Background: a leather flap closes the inlet of a hand pump. This piece shuts it, and also opens it when the user raises the handle fully to drain the pump.
- Sits on the flap's tongue (radius 26, leather 4 mm). The tongue hinges 22 mm behind its centre. An M6 screw comes up through the centre and reaches 6.4 mm above the leather.
- The plunger comes down from above, turned to any angle. Its lowest face is a ring of radius 29 to 35, which stops 7.5 mm above the leather at the rear. Inside the ring its underside is 6 mm higher.
- A valve stem on the axis stops 8 mm above the leather. Draining must lift it by at least 3 mm.
- Until the last millimetre or two of plunger travel, the flap must stay shut.
- It may be pushed down with 540 N.
- Under water; barrel bore 76.2 mm. Yearly need: 4,000.

It needs mass in little height, so I make it a grey iron disc, 42 mm across and 8 mm thick, about 80 g. It is sand cast, zinc plated, and tapped M6 in a jig. At 8 mm it just reaches the stem without lifting it, and it fits inside the plunger's ring.

A heel runs back past the hinge and ends in a rounded nose, 10 mm behind the hinge line. The nose's top is 9 mm above the leather, so the ring meets it only about 1.5 mm before the end of its travel. Pressed down, it tips the flap by about 8°, and the disc lifts the stem by 3.5 mm. The disc's front edge then comes up close under the plunger, which ends the travel.

The heel's underside slopes up to 4.5 mm above the leather, so it has room to swing down. The nose is low and well back, so that only a friction of about 0.9 under the sliding ring could lock it.

The model, in CadQuery:

```python
"""Flap weight."""

import cadquery as cq

WEIGHT_THREAD = (6, 1)
WEIGHT_R, WEIGHT_T = 21, 8
HEEL_Y, HEEL_UNDER, NOSE_Z, NOSE_R, NOSE_W = -32, 4.5, 7, 2, 12  # the nose lies low and far back, so that friction can't lock it
HEEL = [(0, 1 - WEIGHT_R, 15), (HEEL_UNDER, HEEL_Y - NOSE_R - 1, 16), (NOSE_Z, HEEL_Y - NOSE_R - 0.5, 15)]  # z, back, width

outline = (
    cq.Sketch()
    .polygon([(0, 0), (WEIGHT_R - 0.5, 0), (WEIGHT_R, HEEL_UNDER), (WEIGHT_R - 0.5, WEIGHT_T), (0, WEIGHT_T), (0, 0)])
    .vertices(">(1,1,0)")
    .fillet(2)
)
weight = cq.Workplane("YZ").placeSketch(outline).revolve(360, (0, 0, 0), (0, 1, 0))

sections = [
    cq.Sketch().rect(width, -back).vertices().fillet(2).moved(cq.Location(cq.Vector(0, back / 2, z)))
    for z, back, width in HEEL
]
heel = cq.Workplane("XY").placeSketch(*sections).loft(ruled=True)

nose = cq.Workplane("YZ", origin=(0, HEEL_Y, NOSE_Z)).circle(NOSE_R).extrude(NOSE_W / 2, both=True)
hole = cq.Workplane("XY").circle(WEIGHT_THREAD[0] / 2).extrude(WEIGHT_T)

result = weight.union(heel).union(nose).cut(hole)
```
